Wet fingers must be able to lift an insect screen out of a porthole by two grips on opposite sides, each pulled with about 15 N. The grip is fixed to 0.6 mm stainless sheet, on a face that rises outward at 22 degrees between 88 and 93 mm from the screen's centre; from the sheet's underside the window glass is 22.5 mm away when shut, and the view within 75 mm of the centre must stay free. At two for each porthole, 4,000 are needed a year, for salt air.

A loop that can be pinched between finger and thumb is enough for 15 N. It is bent from 1.2 mm stainless steel 316 wire as a single turn, 12 mm across outside and 9.6 mm inside.

The two ends run on as straight tails, 6 mm long and in opposite directions, and lie on the sheet. They give the welds a 12 mm foot, which resists tipping. The turn climbs 1.5 mm, so the wires pass each other with 0.3 mm between them and the bender needs no tight crossing.

On the sloping face the loop leans towards the centre. It stays about 84 mm from it, outside the view, and its top stands about 12 mm above the sheet's underside, clear of the glass.

Taken as a closed ring, the wire bends with 0.318 × 15 N × 5.4 mm = 26 N mm, or about 150 MPa. A much harder tug would stretch the loop.

The part in FreeCAD (millimetres):

```python
"""Pull loop, drawn about the centre of its turn.

The sheet's face lies at x = 6, the loop stands up from it towards -x, and z points outward up the slope.
"""

import FreeCAD as App
import Part
from FreeCAD import Vector

WIRE_D, LOOP_R, LOOP_TAIL, LOOP_PITCH = 1.2, 5.4, 6, 1.5


def loop_path():
    """One turn of wire about z, with a tail at each end."""
    helix = Part.makeHelix(LOOP_PITCH, LOOP_PITCH, LOOP_R)
    helix.translate(Vector(0, 0, -LOOP_PITCH / 2))
    turn = helix.Edges[0]
    first, last = turn.FirstParameter, turn.LastParameter
    start, end = turn.valueAt(first), turn.valueAt(last)
    tail_in = Part.makeLine(start - turn.tangentAt(first) * LOOP_TAIL, start)
    tail_out = Part.makeLine(end, end + turn.tangentAt(last) * LOOP_TAIL)
    return Part.Wire([tail_in, turn, tail_out])


path = loop_path()
tail = path.OrderedEdges[0]
profile = Part.Wire(
    Part.makeCircle(
        WIRE_D / 2,
        tail.valueAt(tail.FirstParameter),
        tail.tangentAt(tail.FirstParameter),
    )
)
loop = path.makePipeShell([profile], True, False)

result = loop
Part.show(result)
```
